- One of four blocks that form the tapering tail skin of a flooded underwater vehicle and add lift; 12 a year.
- Datum: hull axis, with x aft from the last frame ring's rear face. A tail cone starts at x = 538.
- Outer line: radius 210.7 at x = 0, on an arc of radius 1,300 that curves inward to x = 241.6; then a 19.5° cone down to radius 45.6.
- Fins 6.35 thick stand between the blocks, every 90°. Both sides of each carry plates 1.9 thick, from 0.6 above the skin; ends of M3 screws, about 6 above it, reach 10.9 from the fin's mid-plane.
- Two plates, 12.7 thick, carry the block at x = 109.7 and 398.7. Their flat edges lie 102 and 51 from the axis at the block's middle, each with an M6 thread 12 deep.
- Cables need the core: stay outside a line that falls from 105 off the axis at x = 0 to 15 at x = 538. A round stem 38.1 across also runs along the axis from the rear plate to the tail cone.
- 50 bar all round; removable from outside.

The block has to float at 50 bar and hold a smooth outer line, so it is milled from syntactic foam with a 100 bar crush strength, then painted. A mould isn't worth making for twelve a year.

Its back is one flat that slopes 10° to the axis, from 118 mm out at the front to 23 mm at the end. That follows the taper, clears the cables and, by 4 mm, the stem, and gives one plane to clamp on for the outside cut. The foam thins from about 93 to 22 mm.

Two grooves 14 mm wide sit on the plates' edges and fix the block lengthwise. The side faces lie 3.4 mm from the fins' mid-planes, which leaves 0.2 mm beside each fin.

One M6 screw goes into each plate. Its head and a wide washer sit in a 20 mm counterbore, on 68.4 mm of foam at the front and 28.4 mm at the rear, well below the surface.

Both outer edges have a 3 mm chamfer along their whole length, so that the block comes straight out. Sharp edges would catch by up to 1.6 mm under the plates and screw ends on the fins. A 2 mm chamfer would clear them by only 0.4 mm, which paint and a slightly long screw can use up; 3 mm leaves 1.4 mm.

The model, in build123d:

```python
"""Tail quarter.

Stations run aft from the vehicle's nose: the brief's x = 0 is station 2252.35. The solid lies with its sloping back
on z = 0; its origin is 0.5 aft of the brief's datum and 118 off the hull's axis.
"""

from functools import cache
from math import radians, sin, sqrt, tan
from build123d import *

HULL_R = 225
TAPER_X, TAPER_R, CONE_ANGLE, CONE_END = 2060, 1300, 19.5, 2790
CONE_X = TAPER_X + TAPER_R * sin(radians(CONE_ANGLE))
BAY_PITCH = 531
RING_X = (267, *(653 + BAY_PITCH * k for k in range(4)))
RING_T = 12.7
FRAME_X0, FRAME_X1 = RING_X[0] - RING_T / 2, RING_X[4] + RING_T / 2
END_GAP = 0.5
SINK_D = 20
FIN_ROOT = 80
FIN_AFT_ROOT = 22
FORMERS = {"fore": (2362, 102, FIN_ROOT, 102, 130, 115), "aft": (2651, 51, FIN_AFT_ROOT, 42, 58, 50)}  # station, flats, slot, notch, tip, screw
QUARTER_TILT, QUARTER_BACK, QUARTER_GAP, SEAT_W = 10, 118, 3.4, 14
QUARTER_EDGE = 3  # chamfer of the outer edges, which clears the plates and screw ends on the fins
QUARTER_X0 = FRAME_X1 + END_GAP
QUARTER_GRIP = {"fore": 68.4, "aft": 28.4}
CLEAR = {3: 3.4, 4: 4.5, 5: 5.5, 6: 6.6, 8: 9, 10: 11, 12: 13}
DOWN = (Align.CENTER, Align.CENTER, Align.MAX)


def hull_radius(x):
    bend = min(max(x, TAPER_X), CONE_X) - TAPER_X
    return HULL_R - TAPER_R + sqrt(TAPER_R**2 - bend**2) - max(x - CONE_X, 0) * tan(radians(CONE_ANGLE))


def bore(places, d, depth, above=0):
    """Plain holes, down from each place."""
    with Locations(*[p * Pos(0, 0, above) for p in places]):
        Cylinder(d / 2, depth + above, align=DOWN, mode=Mode.SUBTRACT)


@cache
def hull_body():
    """The skin from the bow ring to the tail's tip."""
    middle = (TAPER_X + CONE_X) / 2
    with BuildPart() as hull:
        with BuildSketch(Plane.XZ):
            with BuildLine():
                Polyline((TAPER_X, -HULL_R), (FRAME_X0, -HULL_R), (FRAME_X0, 0), (CONE_END, 0), (CONE_END, -hull_radius(CONE_END)))
                Spline(*[(x, -hull_radius(x)) for x in (CONE_END, (CONE_END + CONE_X) / 2, CONE_X)])
                ThreePointArc(*[(x, -hull_radius(x)) for x in (CONE_X, middle, TAPER_X)])
            make_face()
        revolve(axis=Axis.X)
    return hull.part


def block_holes(places, grip):
    bore([p * Pos(0, 0, grip) for p in places], CLEAR[6], grip)
    bore([p * Pos(0, 0, grip) for p in places], SINK_D, 0, HULL_R / 2)


def quarter_frame():
    """The hull's own axes as a tail quarter sees them: its sloping back lies on z = 0."""
    return Rot(0, -QUARTER_TILT, 0) * Pos(-QUARTER_X0, 0, -QUARTER_BACK)


hull, apex = quarter_frame(), QUARTER_GAP * sqrt(2)
with BuildPart() as block:
    with BuildSketch(hull * Plane.YZ.offset(QUARTER_X0).location):
        Polygon((0, apex), (HULL_R, HULL_R + apex), (-HULL_R, HULL_R + apex), align=None)
    extrude(amount=CONE_END - QUARTER_X0 + 1)
    with Locations(hull):
        add(hull_body(), mode=Mode.INTERSECT)
    split(bisect_by=Plane.XY)
    for side in (-1, 1):  # the chamfers lie along the block's way out
        edge = [(x, side * (hull_radius(x) - QUARTER_GAP - QUARTER_EDGE) / sqrt(2)) for x in (FRAME_X1, (FRAME_X1 + CONE_X) / 2, CONE_X, CONE_END + 1)]
        with BuildSketch(hull):
            with BuildLine():
                ThreePointArc(*edge[:3])
                Polyline(*edge[2:], (CONE_END + 1, side * HULL_R), (FRAME_X1, side * HULL_R), edge[0])
            make_face()
        extrude(amount=HULL_R, both=True, mode=Mode.SUBTRACT)
    for name, (x, flats, *_) in FORMERS.items():
        with Locations(hull * Pos(x, 0, flats)):  # seat on the former's edge
            Box(SEAT_W, 2 * HULL_R, 20, align=DOWN, mode=Mode.SUBTRACT)
        block_holes([hull * Pos(x, 0, flats)], QUARTER_GRIP[name])

result = block.part
```
